A disk drive is filled with helium and tested under this cover before a second cover is welded over it. Datum: middle of the drive, plug end +y; z = 0 is the ledge that the screws pull down to. Sizes in mm.

- It drops into a recess whose wall lies 1.45 inside this outline: (−34.8, −73.4), (41.3, −73.4), (50.8, −63.9), (50.8, 59.5), (±43.3, 71.3), (−50.8, 59.5), (−50.8, −57.4). Corner radius 3.3.
- Upper face at z 1.8. A gasket, 0.9 wide and 1.25 high, runs under its edge and needs 20% squeeze.
- M2 screws with 4 × 0.6 heads and a seal under each head, none above the upper face: (±23.5, −67.4), (±44.5, 2), (±41.5, 62.5), (44.5, −60), (−40, −59.5), (−2, 65.3).
- The same screws hold the spindle shaft at (0, −21.5) and the arm pivot at (16, 35.5), which it must steady.
- Helium enters at (−19, 49.5) and air leaves at (34, −62); a 9 mm film seals each. A filter with a check valve, 14 × 10 × 3, is glued under the helium's hole.
- 200,000 a year.

Stainless steel 304, 0.8 mm thick, suits a cover that must steady two shafts in little height. It is nearly three times as stiff as aluminium of the same thickness. A progressive die embosses, pierces and blanks it.

With its upper face at 1.8 mm, the underside lies 1.0 mm above the ledge, so the 1.25 mm gasket is squeezed by 20%. The edge clears the recess by 0.15 mm all round.

Eleven round seats are sunk 1.0 mm to reach the ledge and the two shafts. Each has a flat floor 4.6 mm across for the 4 mm head, and the head ends 0.4 mm below the upper face. Their walls slope at 45°, which is a shallow form for the die.

The fill and vent holes lie in recesses 0.5 mm deep, 24 and 10 mm across, so that their seals also stay below the surface. All thirteen holes are 2.2 mm.

CAD program (OpenSCAD, mm):

```openscad
// Inner cover. z = 0 is the sheet's underside, 1.0 above the ledge; LEDGE_Z and RIM_Z count from the drive's underside.

$fn = 96;

WIDTH = 101.6;
LENGTH = 146.8;
SIDE = WIDTH / 2;
END = LENGTH / 2;
CLEAR_D = 2.2;
LEDGE_Z = 23.45;
RIM_Z = 25.4;
TOP = [[-34.8, -END], [41.3, -END], [SIDE, -63.9], [SIDE, 59.5], [43.3, 71.3], [-43.3, 71.3], [-SIDE, 59.5], [-SIDE, -57.4]];
RIM_W = 1.45;
RIM_R = 3.3;
SPINDLE = [0, -21.5];
PIVOT = [16, 35.5];
REAR_SCREW = [-2, 65.3];
COVER_SCREWS = concat(
    [for (p = [[23.5, -67.4], [44.5, 2], [41.5, 62.5]], s = [1, -1]) [s * p[0], p[1]]],
    [[44.5, -60], [-40, -59.5], REAR_SCREW]
);
INNER_T = 0.8;
COVER_INSET = RIM_W + 0.15;
SEAT_D = 4.6;
BOND_T = 0.15; // the inner cover lies this far under the weld rim, for the outer cover's adhesive
INNER_Z = RIM_Z - BOND_T - INNER_T;
SEAT_H = INNER_Z - LEDGE_Z;
FILL = [-19, 49.5];
FILL_D = 24;
FILL_H = 0.5;
VENT = [34, -62]; // the air leaves here while helium enters through the fill valve
VENT_D = 10;
eps = 0.01;

module cones(places, d, h) {
    for (p = places)
        translate([p[0], p[1], -h])
            cylinder(h = h + eps, r1 = d / 2, r2 = d / 2 + h + eps);
}

// Sinks round embosses into the sheet, whose upper face lies at height t.
module emboss(places, d, h, t) {
    difference() {
        union() {
            children();
            cones(places, d, h);
        }
        translate([0, 0, t])
            cones(places, d, h);
    }
}

COVER_SEATS = concat(COVER_SCREWS, [SPINDLE, PIVOT]);

module sheet() {
    linear_extrude(INNER_T)
        offset(r = RIM_R)
            offset(delta = -COVER_INSET - RIM_R)
                polygon(TOP);
}

module cover() {
    emboss([VENT], VENT_D, FILL_H, INNER_T)
        emboss([FILL], FILL_D, FILL_H, INNER_T)
            emboss(COVER_SEATS, SEAT_D, SEAT_H, INNER_T)
                sheet();
}

module holes() {
    for (p = concat(COVER_SEATS, [FILL, VENT]))
        translate(p)
            cylinder(h = 4 * (SEAT_H + INNER_T), d = CLEAR_D, center = true);
}

difference() {
    cover();
    holes();
}
```
